The rubber-block tracks of a small farm vehicle run over plain wheels, the same ones on the ground and at the track's rear end.

Requirements:
- Chain: 08B-1, 14.6 mm wide over its plates, which are 11.8 high, and up to 17 mm over its riveted pins. The pins' line must run at a radius of 50 mm.
- Rubber blocks, 52 wide, sit on the chain with their inner faces on the pins' line. They have a channel 17 wide for the chain. The wheel carries the blocks and guides the chain sideways.
- Bearings: two sealed 6001 (12 x 28 x 8), with their outer faces 38 apart and a 22 mm spacer between the inner rings.
- Room at the rear end: 48 mm between the ears that hold the axle.
- Load: up to 760 N, at the rear end under full pull; 0.24 m/s.
- Mud, water and grit, 0 to 40 °C.
- 500 a year.

Acetal needs no coating, doesn't rust and takes up little water, so the bearing seats keep their size. It is turned from rod: 500 a year might tempt one to mould it, but rims 13 mm thick would sink and warp, and the seats would need turning anyway.

The wheel is 100 mm across, so the blocks' inner faces roll at the pins' radius. It is 44 wide, with an 18 mm groove that clears the chain's plates by 1.7 mm a side, but its pins' ends by only (18 - 17) / 2 = 0.5 mm, and that is the chain's play. The chain must therefore be closed with a riveted link: a spring clip stands out up to 3.9 mm further on one side and would strike the rim. The two rims left, 13 mm each, carry the rubber. The groove goes down to a 48 mm hub, far below the chain's plates.

Each face is dished by 3 mm, which brings the bearings to their 38 mm while the rims stay wide. The seats are 27.9 mm for a 28 mm bearing, so that they still grip when the acetal is warm. They bear 760 / (2 × 28 × 8) = 1.7 MPa. Between them a 24 mm bore leaves a shoulder for the outer rings and clears the spacer.

The model, in CadQuery:

```python
"""Wheel."""

import cadquery as cq

WHEEL_D, WHEEL_W, WHEEL_GROOVE, WHEEL_HUB, WHEEL_BORE = 100, 44, 18, 48, 24  # the groove clears the chain's plates by 1.7 a side, and its pins' ends by 0.5
WHEEL_DISH, WHEEL_RIM, WHEEL_EDGE = 3, 9, 1.5
WHEEL_BEARING = (12, 28, 8)  # 6001
WHEEL_SEAT = WHEEL_BEARING[1] - 0.1  # still tight when the acetal is warm
WHEEL_SPAN = WHEEL_W - 2 * WHEEL_DISH  # over both bearings
BEARING_SPACER = WHEEL_SPAN - 2 * WHEEL_BEARING[2]


def turned(profile):
    """Revolves a profile of diameters and heights about z."""
    return (
        cq.Workplane("XZ")
        .polyline([(d / 2, z) for d, z in profile])
        .close()
        .revolve(360, (0, 0), (0, 1))
    )


WHEEL_BORE_PROFILE = [(WHEEL_SEAT + 1, WHEEL_SPAN / 2), (WHEEL_SEAT, WHEEL_SPAN / 2 - 0.5), (WHEEL_SEAT, BEARING_SPACER / 2), (WHEEL_BORE, BEARING_SPACER / 2)]
WHEEL_DISH_PROFILE = [(WHEEL_D - 2 * WHEEL_RIM, WHEEL_W / 2), (WHEEL_D - 2 * WHEEL_RIM - 2 * WHEEL_DISH, WHEEL_SPAN / 2)]
WHEEL_TREAD_PROFILE = [(WHEEL_D - 2 * WHEEL_EDGE, WHEEL_W / 2), (WHEEL_D, WHEEL_W / 2 - WHEEL_EDGE), (WHEEL_D, WHEEL_GROOVE / 2), (WHEEL_HUB, WHEEL_GROOVE / 2)]


def make_wheel():
    half = WHEEL_BORE_PROFILE[::-1] + WHEEL_DISH_PROFILE[::-1] + WHEEL_TREAD_PROFILE
    return turned(half + [(d, -z) for d, z in half[::-1]])


result = make_wheel()
```
